A vibrating plate that smooths concrete hangs on rubber isolators, two to each of these pieces. Measured from the front face of the plate's upright wall and from its trailing edge's height, the isolators' centres lie at (45, 95) and (167, 67) mm. They are 60 mm across, lie along the plate's length and have M10 threads. The wall rises to 201 mm. A sheet cover meets it at 60 mm and falls away at 13°, for 233 mm along the slope. Each isolator passes about 61 N of weight, 32 N at 50 Hz and some 125 N of drag, all across its axis. Wet concrete splashes everything. 480 a year.

All loads act across the isolators, so a flat plate square to their axis takes them in its own plane, where it is stiffest. S235, 5 mm thick, is laser cut and welded on edge to both the cover and the wall. Two seams at an angle keep it from rocking at 50 Hz, and it stiffens the thin cover as well.

The lower edge follows the cover's slope for 211 mm. The inner corner is cut off, which clears the weld between cover and wall. Against the wall the rib rises to 191 mm, 10 mm under the wall's top.

From there the outline drops to just above the isolators, and leaves out metal that would only add to the shaking mass. The 11 mm holes lie about 46 mm above the cover, so the 60 mm rubbers keep some 15 mm of air beneath them and concrete can be washed out.

The model, in build123d:

```python
"""Isolator rib. Stands on the plate's cover, against its wall, and hangs on two isolators.

Drawn flat, with the machine's y (from the wall toward the trailing edge) and z (up) as the sketch's x and y.
The brief's datum, the wall's front face and the trailing edge's height, lies at (2079, 199)."""

from math import atan2, cos, degrees, hypot, radians, sin, tan
from build123d import *

Z = Vector(0, 0, 1)
CUT = Mode.SUBTRACT
CLEAR = {3: 3.4, 4: 4.5, 5: 5.5, 6: 6.6, 8: 9, 10: 11, 12: 13.5, 14: 15.5, 16: 16.5, 20: 22}  # clearance holes
ISOLATOR_D = 60
ISOLATOR_AT = [(2124, 294), (2246, 266)]
PAN_T = 3
PAN_TOP = 400
PAN_EDGE = 199
PAN_RISE = 13
PAN_FROM = 2076
PAN_TO = 2330
PAN_SLOPE = degrees(atan2(PAN_RISE, PAN_TO - PAN_FROM))
CELL_H, CELL_SHORT, CELL_T = 45, 24, 2  # a cover closes the plate to a box: its height at the wall, how far it ends before the heel, its sheet
PAN_RIB_T = 5


def swung(point, about, angle):
    """A point of a plane, turned about another."""
    u, v, a = point[0] - about[0], point[1] - about[1], radians(angle)
    return about[0] + u * cos(a) - v * sin(a), about[1] + u * sin(a) + v * cos(a)


def outline(*corners):
    """A flat shape through (u, v) or (u, v, radius) corners."""
    if sum(a[0] * b[1] - b[0] * a[1] for a, b in zip(corners, corners[1:] + corners[:1])) < 0:
        corners = corners[::-1]
    with BuildSketch() as shape:
        Polygon(*[c[:2] for c in corners], align=None)
        for radius in sorted({c[2] for c in corners if len(c) > 2 and c[2]}):
            places = [c[:2] for c in corners if c[2:] == (radius,)]
            fillet([v for v in shape.vertices() if any(hypot(v.X - x, v.Y - y) < 1e-5 for x, y in places)], radius)
    return shape.sketch


def boss(d, way, length, *starts, mode=Mode.ADD):
    """Round bars that run from each start along way."""
    with Locations([Location(Plane(start, z_dir=way)) for start in starts]):
        Cylinder(d / 2, length, align=(Align.CENTER, Align.CENTER, Align.MIN), mode=mode)


def holes(d, way, depth, *starts):
    boss(d, way, depth, *starts, mode=CUT)


def flat_plate(thickness, corners, *bores):
    """Plate on z = 0 with its outline and its holes, each (d, [places])."""
    with BuildPart() as part:
        extrude(outline(*corners), thickness)
        for d, places in bores:
            holes(d, Z, thickness, *places)
    return part.part


CELL_TOP = Vector(PAN_FROM + PAN_T, PAN_EDGE + PAN_RISE + CELL_H)
CELL_TIP = Vector(PAN_TO - CELL_SHORT, PAN_EDGE + CELL_SHORT * tan(radians(PAN_SLOPE)) + PAN_T / cos(radians(PAN_SLOPE)))
CELL_L, CELL_SLOPE = (CELL_TIP - CELL_TOP).length, degrees(atan2(CELL_TOP.Y - CELL_TIP.Y, CELL_TIP.X - CELL_TOP.X))


def on_cover(along, above=0):
    """A point in y and z, so far down the cover and so far above it."""
    return swung((CELL_TOP.X + along, CELL_TOP.Y + CELL_T + above), tuple(CELL_TOP)[:2], -CELL_SLOPE)


(y0, z0), (y1, z1) = ISOLATOR_AT
wall, top, rim = CELL_TOP.X, PAN_TOP - 10, ISOLATOR_D / 2
edge = [(wall, CELL_TOP.Y + 10), on_cover(8), on_cover(CELL_L - 14), (y1 + rim - 4, z1 + rim - 2, 24), (y0 + 10, z0 + rim + 4, 30), (wall + 10, top, 5), (wall, top)]

result = flat_plate(PAN_RIB_T, edge, (CLEAR[10], ISOLATOR_AT))
```
